Two lamps on a relay's circuit board have to be visible from outside, one for the supply and one for the output. Each needs a light guide through the front wall, so 200,000 a year.

Measure from the wall's outer face. The wall is 1.3 mm thick and has a 2.0 hole, widened to 2.7 for the first 0.3. The board's face, with the lamp, is 5.0 behind the outer face, and it is live at mains voltage. Fingers can press on the guide from outside. The edge of a rotating dial passes 1.5 from the hole's axis, close to the wall.

The cabinets are dusty and the relay is to reach IP50, without a gasket here. The guide is fitted from outside once the case is closed.

Since a finger can touch the guide and the board behind is live, it must insulate as well as transmit light. Clear PC does both, and it is tough enough to be pressed in.

The stem is 2.08 across in a 2.0 hole. That interference of 0.04 a side holds it and closes the hole against dust. A 0.25 chamfer starts it in the hole.

A 2.6 head sits in the widened mouth, so pressing on it cannot push the guide through onto the board. It is 0.5 high and stands 0.2 proud. Its radius of 1.3 leaves 0.2 to the passing dial, so it could hardly be larger.

The stem is 2.8 long and ends 3.1 behind the wall's outer face. That brings it to 1.9 from the board and leaves this space for the lamp.

It is moulded with the parting and the gate at the head, away from the end that collects the light.

The part in build123d (millimetres):

```python
"""Light pipe. z = 0 is the underside of its head, 0.3 behind the wall's outer face; +z points out of the wall."""

from build123d import *

CRUSH = 0.04  # a side, the stem's press fit in its hole
PIPE_D = 2
PIPE_HEAD = 2.6
PIPE_SUNK = 0.3
UP = (Align.CENTER, Align.CENTER, Align.MIN)
DOWN = (Align.CENTER, Align.CENTER, Align.MAX)

with BuildPart() as pipe:
    Cylinder(PIPE_D / 2 + CRUSH, 2.8, align=DOWN)
    chamfer(pipe.edges().sort_by(Axis.Z)[0], 0.25)
    Cylinder(PIPE_HEAD / 2, PIPE_SUNK + 0.2, align=UP)
    fillet(pipe.edges().sort_by(Axis.Z)[-1], 0.2)

result = pipe.part
```
